Four gas flow controllers stand upright before a steel panel, and each needs a bracket that holds it there; 600 are needed a year, in an extracted gas cabinet in a clean room. From the controller's tube axis, its flat back is 12.7 mm and the panel's face 34.8 mm to the rear; the back is 28 mm wide and has two M4 threads on a diagonal, 18 mm apart across and 69 mm along, the upper one on the right as seen from the front, while the panel has M3 threads 30 mm to the right of the axis, 36 mm above and below the controller's middle. A controller weighs 0.74 kg, with its centre about 50 mm before the axis, the nearest one to the right is 56 mm away, and the panel's screws must be reached from the front with the controller in place.

The controller hides whatever is behind it, so the panel screws must come out at its side. That makes the bracket a Z: a seat behind the controller, a step back and a foot to the right. I laser cut it from 1.52 mm stainless sheet and fold it twice. It is tumbled and passivated, so no paint can flake in the clean room.

The seat goes onto the controller first, with two M4 screws from behind. The step then leaves 20.6 mm behind the seat, ample for their heads. The foot's screws lie 16 mm outside the controller's flank, where a key reaches them.

The foot ends 37 mm from the axis. The next bracket's seat begins at 41 mm, so 4 mm stays free.

The bracket is 86 mm long to take both hole patterns. The weight, 7.3 N at 85 mm from the panel, makes 0.6 N m, which the foot's screws, 72 mm apart, hold with about 9 N.

The model, in CadQuery:

```python
"""Flow controller bracket."""

import cadquery as cq

CLEAR = {3: 3.4, 4: 4.5}  # clearance drills

SKIN = 1.52
DEPTH = 600  # of the gas cabinet
RAIL = 38.1
REAR_Y = DEPTH - RAIL
WALL_Y = REAR_Y - SKIN  # inner face of the cabinet's back sheet
PANEL_Y = WALL_Y - 19.05 - SKIN
STICK_Y = 505
STICK_BASE = 12.7
BRACKET_FOOT = PANEL_Y - STICK_Y - SKIN
MFC_SCREWS = [(9 * s, 34.5 * s) for s in (-1, 1)]  # MFC foot: two M4, 69 along and 18 across
MFC_FOOT_SCREWS = [(30, -36), (30, 36)]

long = 86
web0, web1 = 19 - SKIN / 2, 19 + SKIN / 2
seat_top, foot_top = STICK_BASE + SKIN, BRACKET_FOOT + SKIN


def corners(body, *points):
    """The bend edges through these points."""
    return body.newObject(
        [body.edges(cq.selectors.NearestToPointSelector((x, y, 0))).val() for x, y in points]
    )


# Sheet with an inside bend radius of one thickness
bracket = (
    cq.Workplane("XY")
    .polyline([
        (-15, STICK_BASE),
        (web1, STICK_BASE),
        (web1, BRACKET_FOOT),
        (37, BRACKET_FOOT),
        (37, foot_top),
        (web0, foot_top),
        (web0, seat_top),
        (-15, seat_top),
    ])
    .close()
    .extrude(long / 2, both=True)
)
bracket = corners(bracket, (web0, seat_top), (web1, BRACKET_FOOT)).fillet(SKIN)
bracket = corners(bracket, (web1, STICK_BASE), (web0, foot_top)).fillet(2 * SKIN)

# Clearance holes for screws
result = (
    bracket
    .copyWorkplane(cq.Workplane("XZ"))
    .pushPoints(MFC_SCREWS)
    .circle(CLEAR[4] / 2)
    .cutThruAll()
    .copyWorkplane(cq.Workplane("XZ"))
    .pushPoints(MFC_FOOT_SCREWS)
    .circle(CLEAR[3] / 2)
    .cutThruAll()
)
```
